- Takes drive from the front wheel carrier of a shuttle to the rear one. 300 a year.
- Distances from the shaft's middle, alike at both ends, in mm.
- Bearings 6204 (bore 20, 14 wide) from 439 to 453, each with a 1 mm shim ring on its inner side.
- Gears with a Ø20 bore and a 6 mm keyway, from 453 to 493, held on by an end washer.
- The shaft rises and falls 35 mm with the carriers, through slots in two frame plates that stand from 338 to 353. The slots end 10 mm below the lowered axis. Higher up they are 31 wide, and the shaft is put in there endwise. A third plate, from 109 to 124 on the front side only, has a slot 31 wide that ends 15.5 below the lowered axis.
- Torque: 35 N m when speeding up, 63 at the motor's peak, 125 if the front wheels lose grip; both directions, up to 208 rpm.

The slots decide this shaft. A plain Ø25 bar would need 12.5 mm below the lowered axis, and there are 10. I keep Ø25 bright 42CrMo4 bar for most of the length and neck it to Ø17 at the two outer plates, which leaves 1.5 mm; the third plate's slot clears Ø25 by 3. Each neck is 21 long for a 15 mm plate, with R20 flanks to keep the stress even. At 63 N m it sees 65 MPa in torsion, and 130 if one end takes all the torque.

The bar is sawn to 985. Each end is set on a centre, and its journal and neck are turned in one chucking.

The Ø20 journals start at 438, so the shoulder carries shim and bearing. They end 0.5 short of the gear, so the end washer clamps the gear and not the shaft; an M8 thread holds it. A 6 × 6 × 36 key bears 3.5 kN / (30 × 2.5) = 47 MPa at 35 N m.

The part in build123d (millimetres):

```python
"""Cross shaft."""

from build123d import *

PLATE = 15
END_IN = 338
END_MID = END_IN + PLATE / 2
B6204 = (20, 47, 14)
B6008 = (40, 68, 15)
JOURNAL_6204, JOURNAL_6008 = (round(b[0] + 0.01, 2) for b in (B6204, B6008))  # journals to k5
SHIM = (20, 28, 1)  # DIN 988, under each bearing of a travel shaft; picked from 0.3 to 2 to leave 0.3 of end float behind each bearing
SHAFT_END = 41
SHAFT_D = 25
SEAT_LIP = 2
NECK_D = 17
NECK_L = PLATE + 6
NECK_R = 20
CARRIER_IN = 437
CARRIER_OUT = CARRIER_IN + PLATE
UP = (0, 0, 1)
BELOW = (Align.CENTER, Align.CENTER, Align.MAX)


def mouths(points, out):
    return Locations(*[Plane(p, z_dir=out) for p in points])


def hole(points, d, depth, out=UP):
    """Plain, reamed or tapped holes in a face that looks along out."""
    with mouths(points, out):
        Cylinder(d / 2, depth, align=BELOW, mode=Mode.SUBTRACT)


def outline(points, radius=0, plane=Plane.XY):
    with BuildSketch(plane) as sketch:
        Polygon(*points, align=None)
        if radius:
            fillet(sketch.vertices(), radius)
    return sketch.sketch


def turned(corners):
    """Revolves (radius, z) corners about z; a third number is that corner's chamfer."""
    points = []
    for k, (r, z, *edge) in enumerate(corners):
        neighbours = (corners[k - 1], corners[(k + 1) % len(corners)]) if edge else ()
        points += [tuple(Vector(r, z) + (Vector(*n[:2]) - Vector(r, z)).normalized() * edge[0])[:2] for n in neighbours] or [(r, z)]
    revolve(outline(points, plane=Plane.XZ), Axis.Z)


def key_size(d):
    """DIN 6885: width, height, depth in the shaft, depth in the hub."""
    return (6, 6, 3.5, 2.8) if d <= 22 else (8, 7, 4, 3.3)


def key_slot(d, z, length):
    """The outline of a key on its seat, on the +x side of a shaft."""
    with BuildSketch(Plane.YZ.offset(d / 2 - key_size(d)[2])) as sketch:
        with Locations((0, z)):
            SlotOverall(length, key_size(d)[0], rotation=90)
    return sketch.sketch


TRAVEL_KEY = 36
TRAVEL_KEY_AT = 21


def travel_shaft(face):
    """face: where the outer faces of the two wheel carriers lie, which hold its bearings."""
    r, end, shoulder = JOURNAL_6204 / 2, face + SHAFT_END - 0.5, face - PLATE + SEAT_LIP - SHIM[2]
    with BuildPart() as part:
        turned([(0, -end), (r, -end, 0.5), (r, -shoulder), (SHAFT_D / 2, -shoulder), (SHAFT_D / 2, shoulder), (r, shoulder), (r, end, 0.5), (0, end)])
        for e in (1, -1):
            hole([(0, 0, e * end)], 8, 19, (0, 0, e))
            extrude(key_slot(B6204[0], e * (face + TRAVEL_KEY_AT), TRAVEL_KEY), 5, mode=Mode.SUBTRACT)
    return part.part


with BuildPart() as part:
    add(travel_shaft(CARRIER_OUT))
    with BuildSketch(Plane.XZ):
        with Locations(*[(NECK_D / 2, e * END_MID) for e in (1, -1)]):
            RectangleRounded(3 * NECK_R, NECK_L + 2 * NECK_R, NECK_R, align=(Align.MIN, Align.CENTER))
    revolve(axis=Axis.Z, mode=Mode.SUBTRACT)

result = part.part
```
